Please design the earthed end piece through which ions enter a quadrupole filter. Datum z = 0 is the upper end of the filter's tube, 31.75 mm outside, 30 mm bore.

- The tube has four 3.2 mm radial holes at z = -3, at 22.5° and every 90° on.
- Four rods end at z = -2.5, reach out to radius 8.62 and carry 881 V: keep 1 mm away.
- A wave spring needs a flat seat at z = -6 and pushes up with 90 N.
- Electrodes stand on four ceramic bushes at z = 3.5, radius 11, at 0° and every 90° on. The bushes have 3 mm spigots, 0.5 mm long, and M1.6 screws through them.
- Four live 2 mm wires pass at radius 10.5, at 45° and every 90° on.

The assembly is pushed by hand into a 34.9 mm port. High vacuum, 200 °C bake, 300 a year.

One turned piece of 304L does four jobs: it plugs the tube, seats the spring, shields the rod ends and carries the electrodes.

A 29.95 mm spigot, 6 mm long, centres it in the tube. A groove 3.15 mm wide seats the heads of four radial M1.6 screws, which stand in the tube's holes and pin the plate. Each takes about 22 N of the spring's push.

The rods end in a 19.5 mm pocket, with 1 mm above them and 1.13 mm beside them. The roof over it is 5 mm thick. A 5 mm long ion hole would catch ions on its wall, so an 8 mm well thins the middle to 1 mm round the 3 mm aperture.

Shallow 3.2 mm seats take the bush spigots, and 4.2 mm holes keep 1.1 mm round the wires. The 32 mm head tapers at 25 degrees, so it finds its way into the port.

The model, in FreeCAD:

```python
"""Entrance plate. Four screw heads, seated in its groove, pin it to the tube. The rods end in its pocket; its taper leads into the port.
Here z = 0 is the plate's top face, 3.5 mm above the upper end of the tube."""

import FreeCAD as App
import Part
from FreeCAD import Vector
from math import cos, radians, sin, tan


class M1_6:
    d = 1.6
    pitch = 0.35


APERTURE_T = 1


class ENTRANCE:
    d = 32
    t = 9.5
    head = 3.5
    taper = 25
    spigot = 29.95
    groove = 28.4
    groove_w = 3.15
    pocket = 19.5
    roof = 5
    aperture = 3
    well = 8


ROD_ANGLES = (0, 90, 180, 270)
TUBE_SCREW_ANGLES = [a + 22.5 for a in ROD_ANGLES]
ENTRANCE_NOSE = ENTRANCE.d - 2 * ENTRANCE.head * tan(radians(ENTRANCE.taper))
TUBE_SCREW_DROP = (ENTRANCE.head + ENTRANCE.t) / 2
LEAD_R = 10.5
LEAD_HOLE = 4.2
FOCUS_ANGLE, ANODE_ANGLE, FILAMENT_ANGLES = 45, 225, (135, 315)
LEAD_ANGLES = (FOCUS_ANGLE, ANODE_ANGLE, *FILAMENT_ANGLES)
STACK_R = 11
STACK_ANGLES, CARRIER_ANGLES = ROD_ANGLES[::2], ROD_ANGLES[1::2]
BUSH_HOLE = 3.2
BUSH_SEAT = 0.7
DOWN = Vector(0, 0, -1)


def polar(r, angle, z=0):
    return Vector(r * cos(radians(angle)), r * sin(radians(angle)), z)


LEAD_SPOTS = [polar(LEAD_R, a) for a in LEAD_ANGLES]
STACK_SPOTS = [polar(STACK_R, a) for a in STACK_ANGLES + CARRIER_ANGLES]


def holes(piece, places, d, depth):
    """The piece with holes going down from each place."""
    return piece.cut([Part.makeCylinder(d / 2, depth, p, DOWN) for p in places])


def core_depth(thread, depth):
    return depth + 2 * thread.pitch


def tapped(piece, places, thread, depth):
    """Blind threads, with the core hole running on under them."""
    piece = holes(piece, places, thread.d, depth)
    return holes(piece, places, thread.d - thread.pitch, core_depth(thread, depth))


def tube(d, bore, length):
    return Part.makeCylinder(d / 2, length).cut(Part.makeCylinder(bore / 2, length))


e = ENTRANCE
head = Part.makeCone(e.d / 2, ENTRANCE_NOSE / 2, e.head, Vector(0, 0, -e.head))
spigot = Part.makeCylinder(e.spigot / 2, e.t - e.head, Vector(0, 0, -e.t))
plate = head.fuse(spigot).removeSplitter()
plate = plate.cut(tube(e.d, e.groove, e.groove_w).translated(Vector(0, 0, -TUBE_SCREW_DROP - e.groove_w / 2)))
plate = holes(plate, [Vector(0, 0, -e.roof)], e.pocket, e.t)
plate = holes(plate, [Vector(0, 0, 0)], e.well, e.roof - APERTURE_T)
plate = holes(plate, [Vector(0, 0, 0)], e.aperture, e.t)
plate = holes(plate, LEAD_SPOTS, LEAD_HOLE, e.t)
plate = holes(plate, STACK_SPOTS, BUSH_HOLE, BUSH_SEAT)
plate = tapped(plate, STACK_SPOTS, M1_6, e.roof)
# The holes for the tube screws run inward, from the open groove into the pocket
plate = plate.cut([
    Part.makeCylinder(M1_6.d / 2, e.d - e.pocket, polar(e.d / 2, a, -TUBE_SCREW_DROP), polar(-1, a))
    for a in TUBE_SCREW_ANGLES
])

result = plate
Part.show(result)
```
